A mains charger board, 192 x 66 mm, stands 8.8 mm above the earthed steel floor of a battery case. We want an insulating layer on that floor, so that a loose strand or a long solder tail cannot bridge the gap; mains parts need 3 mm to earth in any case, and pins reach about 2 mm below the board.

With one board corner as the datum, posts 4.2 mm across rise from the floor at (5, 5), (50, 5), (187, 5), (187, 42), (5, 56) and (50, 56). A steel flange covers the floor from y = 58.6 onward. The layer must resist flame and lie flat for years at up to 40 °C room temperature. The yearly need is 4,000.

Flat, thin and flame-retardant points to polycarbonate film: 0.5 mm PC V0, cut on a steel-rule die and glued to the floor and the flange. It uses little of the 8.8 mm gap.

The sheet is 196 x 70 with 2 mm corners. It reaches 2 mm past the board on all four sides, so a strand that hangs over the edge still meets film. Six 5 mm holes pass the posts with 0.4 mm all round, which allows for the die and for laying it by hand.

A shorter sheet, ending at y = 52 before the last two posts and the flange, would lie on one level. Beyond that line, air alone would give the pins 8.8 - 2 = 6.8 mm to the floor and about 5.6 mm to the flange, against the 3 mm required.

That meets the spacing, but air does not stop a loose strand or a long solder tail. From y = 52 to the board's edge at y = 66, the shorter sheet would leave 14 mm of steel bare, and the transformer's last pins, at y = 52.7 and 57.8, stand over them. So the film runs on over the flange to y = 68, in one piece, with no joint for a strand to slip through.

The flange is 1.2 mm thick. The film climbs it between y = 38 and y = 58, where it is left unglued, and lies flat on the steel on either side. Over 20 mm the climb strains the film by about 3 x 0.5 x 1.2 / 20² = 0.45%, far below polycarbonate's yield at about 6%. The model shows the film as it lies in the case; the flat blank is longer by only 0.04 mm.

The model, in CadQuery:

```python
"""Charger film."""

import cadquery as cq

FILM_T = 0.5
FLANGE_T = 1.21  # the steel flange that lies on the floor
RISE = (38, 58)  # where the film climbs from the floor to the flange
CHARGER = (192, 66)
CHARGER_HOLES = [(5, 5), (5, 56), (50, 5), (50, 56), (187, 5), (187, 42)]


# The film's underside, from the floor up onto the flange
under = [(-2, 0), (RISE[0], 0), (RISE[1], FLANGE_T), (CHARGER[1] + 2, FLANGE_T)]
film = (
    cq.Workplane("YZ", origin=(-2, 0, 0))
    .polyline(under + [(y, z + FILM_T) for y, z in reversed(under)])
    .close()
    .extrude(CHARGER[0] + 4)
    .edges("|Z")
    .fillet(2)
)

holes = cq.Workplane("XY").pushPoints(CHARGER_HOLES).circle(5 / 2).extrude(FLANGE_T + 2 * FILM_T)

result = film.cut(holes)
```
